A driverless stacker needs a cover over its drive motor and electronics that also carries its controls. From the truck's middle, the mast's front (y 0) and the floor: the body below is 806 wide, with a nose of radius 1,400 at y -620 and corners of 110. The cover starts at z 619 at the nose, and its edge rises backward at 22° above a light band, to z 741 at y -318. Behind that its sides come down to z 619 again, inside side covers whose top edge rises from z 638 at y -286 to z 690 at y -50. A control panel of 258 × 192, with six 22.5 mm units, is centred at y -474, z 788, tilted 22° forward, on a bracket with nuts at ±112 and ±79. At the rear, a deck sloping 7.5° has four nuts 22 ahead of the mast, at ±100 and ±300 from the middle, and the cover's top there reaches z 850. Stop buttons sit on both sides at y -101, z 748. Five service sockets need room near the rear. The motor reaches z 634 at y -400. Plan for 300 a year.

At 300 a year a cover this wide does not pay for an injection mould, so it is vacuum-formed from ABS over a raised tool. The wall is 4, to be checked where the sheet stretches.

Forming sets much of the shape. The sides lean in by 3° so that the cover leaves the tool, and the crown's edges are rounded by 10. A facet of 18 runs round the crown.

The panel needs a flat seat, while the crown is domed. A raised boss of 276 × 208 gives it one at 22°. Its sides slope by 30° and blend into the crown on a radius of 12, so the sheet can follow without tearing.

The sloping lower edge cannot be formed cleanly. It is routed afterwards, with the hood held by its panel seat. Behind the light band the edge steps down by 125, so that the step ends 11 to 16 below the side cover's top edge. A step of 85 would end 24 to 29 above it and leave an opening 30 long on each side, wide enough for a finger. All holes are drilled in a jig: thirteen of 22.5 for controls, sockets and stop buttons, and eight of 5.5 for screws.

The model, in FreeCAD:

```python
"""Hood. Vacuum-formed ABS; its lower edge is routed along the brow."""

import math
import FreeCAD as App
import Part
from FreeCAD import Vector

BODY = 403  # half the width
NOSE, NOSE_R, CORNER_R = -620, 1400, 110
LAND = 12  # straight between nose and corner
NOSE_TURN = math.asin((BODY - CORNER_R) / math.hypot(NOSE_R - CORNER_R, LAND)) - math.atan(LAND / (NOSE_R - CORNER_R))
NOSE_END = NOSE_R * NOSE_TURN  # lengths along the outline, from the middle of the nose
CORNER_START = NOSE_END + LAND
SIDE_START = CORNER_START + CORNER_R * (math.pi / 2 - NOSE_TURN)
SIDE_Y = NOSE + NOSE_R - (NOSE_R - CORNER_R) * math.cos(NOSE_TURN) + LAND * math.sin(NOSE_TURN)
SKIN = 4  # wall of the plastic covers
HOOD_FOOT, HOOD_REAR, HOOD_TOP = 619, -2, 850
HOOD_DRAFT, HOOD_FACET, HOOD_EDGE_R = 3, 18, 10  # a facet runs round the crown, and blends into crown and wall
DECK_SLOPE = 7.5
DOME_Y, DOME_Z, DOME_R = -285, 426, 400
BROW_SLOPE, BROW_LENGTH = 22, 326  # the hood's lower edge rises from the nose to the points of the light band
BROW_STEP = (125, 30)  # a step in the side's lower edge, behind the light band: depth and length; it ends inside the side cover
PANEL_Y, PANEL_Z = -474, 788
BOSS_SIZE, BOSS_R, BOSS_TAPER, BOSS_BLEND = (276, 208), 26, 30, 12
PANEL_SCREWS = [(x, y) for x in (-112, 112) for y in (-79, 79)]
*LAMPS, RESET_AT = [(x, 45) for x in (-55, 0, 55)]
SOUNDER_AT, KEY_AT, MAIN_SWITCH_AT = (-84, -28), (0, -28), (84, -28)
PANEL_HOLES = [*LAMPS, RESET_AT, SOUNDER_AT, KEY_AT, MAIN_SWITCH_AT]
BUTTON_HOLE = 22.5  # IEC 60947-5-1
SOCKETS = [(x, -165) for x in (-280, -205, -130, 130, 205)]  # on the hood's rear deck
DECK_SCREWS = [(x, -22) for x in (-300, -100, 100, 300)]
STOP_Y, STOP_Z = -101, 748
SIDES = (-1, 1)
CLEARANCE = {3: 3.4, 4: 4.5, 5: 5.5, 6: 6.6, 8: 9, 10: 11, 12: 13.5, 16: 17.5}


def sin(degrees):
    return math.sin(math.radians(degrees))


def cos(degrees):
    return math.cos(math.radians(degrees))


def tan(degrees):
    return math.tan(math.radians(degrees))


def line(a, b):
    return Part.LineSegment(a, b).toShape()


def arc(a, b, c):
    return Part.Arc(a, b, c).toShape()


def on_body(s, z=0, inset=0):
    """The point s along the body's outline from the middle of the nose (+ to the right), at height z, inset from the skin."""
    run = abs(s)
    nose = min(run, NOSE_END) / NOSE_R
    land = min(max(run - NOSE_END, 0), LAND)
    turn = nose + min(max(run - CORNER_START, 0), SIDE_START - CORNER_START) / CORNER_R
    x = (NOSE_R - CORNER_R) * math.sin(nose) + land * math.cos(nose) + (CORNER_R - inset) * math.sin(turn)
    y = NOSE + NOSE_R - (NOSE_R - CORNER_R) * math.cos(nose) + land * math.sin(nose) - (CORNER_R - inset) * math.cos(turn)
    return Vector(math.copysign(x, s), y + max(run - SIDE_START, 0), z)


def along_side(y):
    """How far along the outline the side reaches y."""
    return SIDE_START + y - SIDE_Y


def body_plan(inset, rear, z=0):
    """The body's outline, closed at y = rear."""
    def at(s):
        return on_body(s, z, inset)

    end, corner = along_side(rear), (CORNER_START + SIDE_START) / 2
    return Part.Wire([
        line(at(-end), at(-SIDE_START)),
        arc(at(-SIDE_START), at(-corner), at(-CORNER_START)),
        line(at(-CORNER_START), at(-NOSE_END)),
        arc(at(-NOSE_END), at(0), at(NOSE_END)),
        line(at(NOSE_END), at(CORNER_START)),
        arc(at(CORNER_START), at(corner), at(SIDE_START)),
        line(at(SIDE_START), at(end)),
        line(at(end), at(-end)),
    ])


def rounded_rectangle(length, width, radius, z):
    """A centred rectangle with rounded corners, at height z."""
    x, y = length / 2, width / 2
    u, v = x - radius, y - radius
    m = radius * cos(45)
    return Part.Wire([
        line(Vector(-u, -y, z), Vector(u, -y, z)),
        arc(Vector(u, -y, z), Vector(u + m, -v - m, z), Vector(x, -v, z)),
        line(Vector(x, -v, z), Vector(x, v, z)),
        arc(Vector(x, v, z), Vector(u + m, v + m, z), Vector(u, y, z)),
        line(Vector(u, y, z), Vector(-u, y, z)),
        arc(Vector(-u, y, z), Vector(-u - m, v + m, z), Vector(-x, v, z)),
        line(Vector(-x, v, z), Vector(-x, -v, z)),
        arc(Vector(-x, -v, z), Vector(-u - m, -v - m, z), Vector(-u, -y, z)),
    ])


BROW = App.Placement(Vector(0, NOSE, HOOD_FOOT), App.Rotation(Vector(1, 0, 0), BROW_SLOPE))
PANEL = App.Placement(Vector(0, PANEL_Y, PANEL_Z), App.Rotation(Vector(1, 0, 0), BROW_SLOPE))
DECK = App.Placement(Vector(0, 0, HOOD_TOP), App.Rotation(Vector(1, 0, 0), DECK_SLOPE))
STOP_PLANES = [App.Placement(Vector(side * (BODY - (STOP_Z - HOOD_FOOT) * tan(HOOD_DRAFT)), STOP_Y, STOP_Z),
                             App.Rotation(Vector(0, 1, 0), side * (90 - HOOD_DRAFT))) for side in SIDES]


def crown_profile(core, rear):
    """Dome and rear deck from the side, core under the skin, closed at y = rear."""
    def around(centre, radius, angle):
        """The point at an angle from the vertical, + to the rear."""
        return centre + Vector(0, radius * sin(angle), radius * cos(angle))

    dome = Vector(-500, DOME_Y, DOME_Z)
    rise = (HOOD_TOP + DOME_Y * tan(DECK_SLOPE) - DOME_Z) * cos(DECK_SLOPE) + 40
    lean = math.degrees(math.acos(rise / (DOME_R + 40))) - DECK_SLOPE
    hollow = around(dome, DOME_R + 40, lean)  # centre of the blend between dome and deck
    front = around(dome, DOME_R - core, -90)
    dome_end = around(dome, DOME_R - core, lean)
    deck_start = around(hollow, 40 + core, 180 - DECK_SLOPE)
    deck_end = Vector(-500, rear, HOOD_TOP + rear * tan(DECK_SLOPE) - core / cos(DECK_SLOPE))
    bottom = Vector(-500, rear, DOME_Z)
    return Part.Wire([
        arc(front, around(dome, DOME_R - core, -45), dome_end),
        arc(dome_end, around(hollow, 40 + core, 180 + (lean - DECK_SLOPE) / 2), deck_start),
        line(deck_start, deck_end),
        line(deck_end, bottom),
        line(bottom, front),
    ])


def hood_body(wall, below=0, rear=40):
    """The hood as a solid lump, wall under its skin; it runs on below its foot and behind its rear edge."""
    foot, core = HOOD_FOOT - below, HOOD_EDGE_R  # a sharp core, grown by the radius of the facet's edges
    inset = core - (below + core) * tan(HOOD_DRAFT)
    lump = Part.makeLoft([body_plan(inset, 200, foot - core),
                          body_plan(inset + 300 * tan(HOOD_DRAFT), 200, foot - core + 300)], True, True)
    lump = lump.common(Part.Face(crown_profile(core, rear)).extrude(Vector(1000, 0, 0))).Solids[0]

    crown = []
    for face in lump.Faces:
        u0, u1, v0, v1 = face.ParameterRange
        if face.normalAt((u0 + u1) / 2, (v0 + v1) / 2).z > 0.3:
            crown.append(face)
    rim = [e for face in crown for e in face.Edges if abs(e.CenterOfMass.x) > 1 or e.CenterOfMass.y < PANEL_Y]
    lump = lump.makeChamfer(HOOD_FACET, rim).Solids[0]
    lump = lump.makeOffsetShape(core - wall, 0.0001, inter=True).Solids[0]
    lump = lump.cut(Part.makeBox(1000, 1000, 50, Vector(-500, -700, foot - 50))).Solids[0]

    top = wall * (1 - sin(BOSS_TAPER)) / cos(BOSS_TAPER)
    shrink = top - 70 * tan(BOSS_TAPER)
    boss = Part.makeLoft([rounded_rectangle(BOSS_SIZE[0] - 2 * s, BOSS_SIZE[1] - 2 * s, BOSS_R - s, z)
                          for s, z in ((shrink, -wall - 70), (top, -wall))], True, True)
    boss = boss.makeFillet(10 - wall, [e for e in boss.Edges if e.BoundBox.ZMin > -wall - 1])
    boss.Placement = PANEL
    lump = lump.fuse(boss).Solids[0]

    # the boss meets the dome in a loop of short edges
    loop = [e for e in lump.Edges
            if abs(e.CenterOfMass.x) < 200 and e.Length < BOSS_SIZE[0]
            and all(abs(math.hypot(v.Y - DOME_Y, v.Z - DOME_Z) - (DOME_R - wall)) < 0.01 for v in e.Vertexes)]
    return lump.makeFillet(BOSS_BLEND + wall, loop).Solids[0]


hood = hood_body(0).cut(hood_body(SKIN, 10, 60))
hood = hood.cut(Part.makeBox(1000, 200, 400, Vector(-500, HOOD_REAR, 550)))

drop, step = BROW_STEP
notch = [(-20, 0), (BROW_LENGTH, 0), (BROW_LENGTH, -drop), (BROW_LENGTH + step, -drop), (BROW_LENGTH + step, -200), (-20, -200)]
outline = Part.makePolygon([BROW.multVec(Vector(-500, u, v)) for u, v in notch + notch[:1]])
hood = hood.cut(Part.Face(outline).extrude(Vector(1000, 0, 0)))

for plane, spots, d in ((PANEL, PANEL_HOLES, BUTTON_HOLE), (PANEL, PANEL_SCREWS, CLEARANCE[5]), (DECK, SOCKETS, BUTTON_HOLE),
                        (DECK, DECK_SCREWS, CLEARANCE[5]), *[(plane, [(0, 0)], BUTTON_HOLE) for plane in STOP_PLANES]):
    inward = plane.Rotation.multVec(Vector(0, 0, -1))
    for x, y in spots:
        hood = hood.cut(Part.makeCylinder(d / 2, 1 + 3 * SKIN, plane.multVec(Vector(x, y, 1)), inward))

result = hood
Part.show(result)
```
